Inside a monochromator, a small stepper must put one of three glass filters, a clear opening or a blank in front of the exit slit. We need the rotating holder, 1,200 a year.

The motor's shaft is 3 mm in diameter, with a flat 1.2 mm from its centre along the last 6 mm. The beam runs parallel to the shaft, 16.5 mm from it, and is up to 6 mm across at the holder. The filters are discs, 8 mm in diameter and 2 mm thick.

A Hall sensor sits 16.5 mm from the shaft, directly opposite the beam. It must find a 3 x 3 mm magnet when the clear opening is in the beam. The nearest wall is 24 mm from the shaft's centre. Light must not pass round a filter or reflect from the holder.

Five stations at 72 degrees give the three filters, the opening and the blank. The blank is simply undrilled metal. A disc 46 mm in diameter leaves 1 mm to the wall and 2.4 mm of rim outside the holes.

It is 3 mm thick, so a 2 mm filter lies wholly inside its 8.1 mm hole, where it is bonded. The magnet's 3.1 mm hole lies opposite the clear opening and falls midway between two stations, with over 4 mm of metal on each side.

Disc, hub and bore are turned from 6061 bar in one chucking, so the wheel runs true. The hub is 11 mm across and 6 mm long, matching the shaft's flat. Its wall of about 4 mm takes an M3 x 4 set screw, which ends below the hub's surface when tight. The station holes and the screw's thread are drilled in a jig, and the wheel is anodised black.

The part in OpenSCAD (millimetres):

```openscad
// Filter wheel.

$fn = 96;

eps = 0.01;

BOND = 0.03;
WHEEL_Y = -16.5;
WHEEL_D = 46;
WHEEL_T = 3;
FILTER_D = 8;
WHEEL_SHAFT = 3;
WHEEL_SPOTS = [for (a = [0:72:216]) [-WHEEL_Y * cos(a), -WHEEL_Y * sin(a)]];  // open, three filters; the fifth place is dark
HUB_D = 11;
HUB_L = 6;
INDEX_MAGNET = [3, 3];

module drill(at, d) {
    translate([at[0], at[1], -eps])
        cylinder(d = d, h = WHEEL_T + 2 * eps);
}

difference() {
    union() {
        cylinder(d = WHEEL_D, h = WHEEL_T, $fn = 192);
        translate([0, 0, -HUB_L])
            cylinder(d = HUB_D, h = HUB_L + WHEEL_T / 2);
    }

    // shaft
    translate([0, 0, -HUB_L - eps])
        cylinder(d = WHEEL_SHAFT + BOND, h = HUB_L + WHEEL_T + 2 * eps);

    // filters and index magnet
    for (p = WHEEL_SPOTS)
        drill(p, FILTER_D + 0.1);
    drill([WHEEL_Y, 0], INDEX_MAGNET[0] + 0.1);

    // tapped hole in the hub, from its +y side to the shaft
    translate([0, HUB_D / 2 + eps, -HUB_L / 2])
        rotate([90, 0, 0])
            cylinder(d = 3, h = HUB_D / 2 + eps);
}
```
